Inside a plasma cleaner's vacuum chamber, a live shelf stands on four ceramic posts. Each post needs a locator on the chamber floor, so that the shelf can't slide against the earthed walls yet still lifts out upward.

The floor is 5 mm of 6061 with a 6 mm through hole under each post. Measured from the floor's inner face, the post's foot sits at 2 mm. The foot is 20 mm across and has a central socket 7 mm wide and 3.5 mm deep. A groove in its underside, 2 mm wide and 1 mm deep, runs from the socket to the foot's rear edge. Shelf, posts and work weigh about 12 N together.

The hole must end up leak-tight, with the atmosphere outside and 0.05 mbar inside. No air pocket may stay open to the vacuum. The inside sees oxygen plasma, and the floor may reach 100 °C.

At four per machine we need 600 a year.

Locating a post is easy; closing the hole under it is the harder half of the job. A stepped pin does both. It is turned from 6061 so that it can be welded to the floor.

The 5.9 mm shank fills the hole and ends flush outside. A 14 mm collar lies on the floor and is welded all round its rim, on the vacuum side. The slight gap round the shank then opens only to the outside air, so it can't feed gas into the chamber. Air pressure under the collar lifts it with 0.101 x π/4 x 14² = 16 N, which is little for a weld 44 mm long.

The collar is 2 mm thick and carries the post. The foot overhangs it by 3 mm all round, so the weld bead must stay below the collar's top.

Above it a 3 mm nose enters the socket, with 0.5 mm left above and 0.55 mm all round. The collar covers the socket's mouth, but the foot's groove runs out past the collar and lets the air in there escape. Both ends have 0.5 mm chamfers.

CAD program (FreeCAD, mm):

```python
"""Shelf pin. z = 0 is the floor's outer face; the inner face, the brief's datum, is at z = WALL."""

import FreeCAD as App
import Part
from FreeCAD import Vector

LEAD_IN = 0.5  # chamfer on what is pressed in or piloted
WALL = 5
SPIGOT_PLAY = 0.1
PIN_HEAD, PIN_HEAD_T = 14, 2  # each post stands on a pin's collar
PIN_D, PIN_PROUD = 6, 3  # the pins keep the live shelf off the walls

# its collar is welded tight to the chamber's floor, inside
pin = Part.makeCylinder((PIN_D - SPIGOT_PLAY) / 2, WALL + PIN_HEAD_T + PIN_PROUD)
pin = pin.makeChamfer(LEAD_IN, [e for e in pin.Edges if isinstance(e.Curve, Part.Circle)])
collar = Part.makeCylinder(PIN_HEAD / 2, PIN_HEAD_T, Vector(0, 0, WALL))
pin = pin.fuse(collar).removeSplitter()

result = pin
Part.show(result)
```
